Design the side wall of a box that holds one robot wheel's gearmotor and bearings in line. Positions run outward from the motor's mounting face, heights from the axle. The wall joins two end plates, at 0 to 8 mm and 59 to 72 mm, by M4 screws at 4 and 63 mm, heights −5 and 26. Beside them 3 mm dowels stand out of the plates at heights −20 and 19, and the spacing of each pair scatters by 0.07 mm. A lid's upper face lies at height 35, inside the wall. Two suspension links pivot on M6 screws at 32.2 mm, heights ±20, with up to 400 N each, centred 8.5 mm outside the wall's outer face; a shock's M4 stud passes at 68 mm, height −12, with 106 N. Inside, a coupling turns, and a hex key must reach its clamp screws at 19.5 and 46.5 mm. There are two walls to a box and 2,400 a year.

The wall's real job is alignment, so the holes matter more than the outline. I cut the outline and window by laser from 6 mm 6061-T6, then machine every hole and dowel slot in one set-up.

Each lower dowel enters a 3.02 mm hole. Each upper one enters an upright slot, 3.6 high and 3.05 wide. The slot absorbs the scatter in dowel spacing but still holds the plate square along the axle.

The window, 38 × 22 mm, runs from 13 to 51 mm, so both clamp screws pass behind it as the wheel is turned. Between it and each pivot hole 4.6 mm of metal remains. The links pull outside the wall, so they bend it: 400 × (8.5 + 3) = 4,600 N mm about its mid-thickness. The weakest section runs through the lower pivot, from the window to the bottom edge, with 21 − 8.75 = 12.25 mm of metal. If it takes the whole moment, bending gives 4,600 / (12.25 × 6² / 6) = 63 MPa and the pull adds 400 / (12.25 × 6) = 5 MPa. The sum of 68 MPa is well under the 240 MPa at which 6061-T6 yields.

The pivot holes are 8.75 mm, for M6 nuts pressed into the plate, so nobody has to hold a nut inside the closed box. The outline is 74 × 68 mm with 5 mm corners, and its top edge at 36 covers the lid's edge. Anodising is masked at the fits.

CAD program (CadQuery, mm):

```python
"""Cheek: a side wall of the box. x runs outward from the robot's middle, with the motor's mounting face at x = 182; y is the height from the axle, and z runs through the thickness."""

import math
import cadquery as cq

WHEEL_D = 152
AXLE_Z = WHEEL_D / 2
POST_X = 95
CLEAR = {3: 3.4, 4: 4.5, 5: 5.5, 6: 6.6}  # clearance holes
LINK_L = 120
LINK_PITCH = 40
LINK_DROP = 14
LINK_ANGLE = math.degrees(math.asin(LINK_DROP / LINK_L))
PIVOT_X = POST_X + LINK_L * math.cos(math.radians(LINK_ANGLE))
RUN_PLAY = 0.05
CLINCH_SHANK = 8.75  # M6
CHEEK_T = 6
CARRIER_X0, CARRIER_X1, CARRIER_LOW, CARRIER_HIGH, CHEEK_R = 182, 256, -32, 36, 5
WINDOW_AT, WINDOW, WINDOW_R = (214, 0), (38, 22), 4
MOTOR_PLATE_T = 8
CHEEK_SCREW_X = (CARRIER_X0 + MOTOR_PLATE_T / 2, 245)
CHEEK_SCREW_Z = (-5, 26)
PIN_D = 3
PIN_Z = (-20, 19)
PIN_SLIP, PIN_SLOT = PIN_D + 0.02, (PIN_D + 0.6, PIN_D + RUN_PLAY)  # in a cheek, a plate's lower dowel has a reamed hole and its upper one an upright slot
SHOCK_X = 250
SHOCK_TOP = 165
SHOCK_L = 101
SHOCK_FOOT = SHOCK_TOP - SHOCK_L - AXLE_Z
CHEEK_SCREWS = [(x, z) for x in CHEEK_SCREW_X for z in CHEEK_SCREW_Z]
CHEEK_PINS, CHEEK_SLOTS = ([(x, z) for x in CHEEK_SCREW_X] for z in PIN_Z)
CHEEK_HOLES = {CLEAR[4]: CHEEK_SCREWS + [(SHOCK_X, SHOCK_FOOT)], CLINCH_SHANK: [(PIVOT_X, k * LINK_PITCH / 2) for k in (-1, 1)], PIN_SLIP: CHEEK_PINS}

window = (
    cq.Workplane("XY", origin=(*WINDOW_AT, 0))
    .rect(*WINDOW)
    .extrude(CHEEK_T)
    .edges("|Z")
    .fillet(WINDOW_R)
)
slots = cq.Workplane("XY").pushPoints(CHEEK_SLOTS).slot2D(*PIN_SLOT, angle=90).extrude(CHEEK_T)

cheek = (
    cq.Workplane("XY", origin=(CARRIER_X0, CARRIER_LOW, 0))
    .box(CARRIER_X1 - CARRIER_X0, CARRIER_HIGH - CARRIER_LOW, CHEEK_T, centered=False)
    .edges("|Z")
    .fillet(CHEEK_R)
    .cut(window)
    .cut(slots)
)
for d, spots in CHEEK_HOLES.items():
    cheek = cheek.cut(cq.Workplane("XY").pushPoints(spots).circle(d / 2).extrude(CHEEK_T))

result = cheek
```
